One wheel on each side of our tracked mower holds up the track's upper run. Please design its axle, which stands out from the open end of a steel arm. The arm is 30 mm square tube with a 25 mm square bore, and its end face is the datum.

The wheel turns on two 6202 bearings (15 × 35 × 11 mm). Their inner rings, with a 3 mm spacer between them, occupy 15 to 40 mm from the datum, and the wheel's middle lies at 33 mm. As on the other wheels, an M8 × 16 screw and a 2 mm washer clamp the rings.

Allow 300 N across the wheel, which is about eight times the track's weight and pull there. Expect mud and water. Quantity: 300 a year.

The axle needs a bearing seat at one end and a firm root in a square tube at the other. All its faces are round, so it is turned, from S355 because it is then welded to the arm.

- A 24.8 mm spigot, 15 mm long, centres it in the 25 mm bore.
- A 30 mm flange, 4 mm thick, rests on the tube's end and takes the weld.
- A 20 mm shoulder stops the first inner ring at 15 mm without touching the seal or outer ring.
- The 14.98 mm seat lets the bearings slide on.

The seat ends at 39.5 mm, 0.5 mm short of the second inner ring's face, so the washer clamps the rings and not the axle. The M8 thread is 16 mm deep.

At the shoulder, 300 N × 18 mm gives 5.4 N m, or 16 MPa. The bearing's bore sets the diameter, not the load.

CAD program (FreeCAD, mm):

```python
"""Carrier axle. Z runs outward along it; the arm's end face, the brief's datum, lies at z = 3, so every z here is 3 mm more than the brief's figure."""

import math
import FreeCAD as App
import Part
from FreeCAD import Vector

TAP_DRILL = {5: 4.2, 6: 5, 8: 6.8, 10: 8.5, 12: 10.2}
LEAD_IN, SLIP_FIT = 0.5, 0.02
DISC_FACE = 46
BEARING = (15, 35, 11)  # 6202-2RS
AXLE_D = BEARING[0] - SLIP_FIT
BEARING_RECESS = 3
SPACER_D, SPACER_L = 20, 3
BEARING_AT = (DISC_FACE - BEARING_RECESS - 2 * BEARING[2] - SPACER_L, DISC_FACE - BEARING_RECESS - BEARING[2])
AXLE_END = DISC_FACE - BEARING_RECESS - 0.5
END_TAP, END_DRILL = 16, 21  # tapped and drilled depths of the M8 hole in the axle's end
CARRIER_FLANGE, CARRIER_SPIGOT = (30, 3, 7), (24.8, -12)  # diameter, from, to


def blind_thread(d, tapped, drilled):
    """The room of a tapped hole that runs down from z = 0, with the drill's point."""
    core = TAP_DRILL[d] / 2
    point = core * math.tan(math.radians(31))
    thread = Part.makeCylinder(d / 2, tapped, Vector(0, 0, -tapped))
    drill = Part.makeCylinder(core, drilled, Vector(0, 0, -drilled))
    tip = Part.makeCone(0, core, point, Vector(0, 0, -drilled - point))
    return thread.multiFuse([drill, tip]).removeSplitter()


def rims(part, r):
    edges = [e for e in part.Edges if isinstance(e.Curve, Part.Circle) and abs(e.Curve.Radius - r) < 1e-3]
    return sorted(edges, key=lambda e: e.CenterOfMass.z)


steps = []
for d, low, high in ((*CARRIER_SPIGOT, CARRIER_FLANGE[1]), CARRIER_FLANGE, (SPACER_D, CARRIER_FLANGE[2], BEARING_AT[0]), (AXLE_D, BEARING_AT[0], AXLE_END)):
    steps.append(Part.makeCylinder(d / 2, high - low, Vector(0, 0, low)))
axle = steps[0].multiFuse(steps[1:]).removeSplitter()
axle = axle.makeChamfer(LEAD_IN, [rims(axle, AXLE_D / 2)[-1], rims(axle, CARRIER_SPIGOT[0] / 2)[0]])
axle = axle.cut(blind_thread(8, END_TAP, END_DRILL).translated(Vector(0, 0, AXLE_END)))

result = axle
Part.show(result)
```
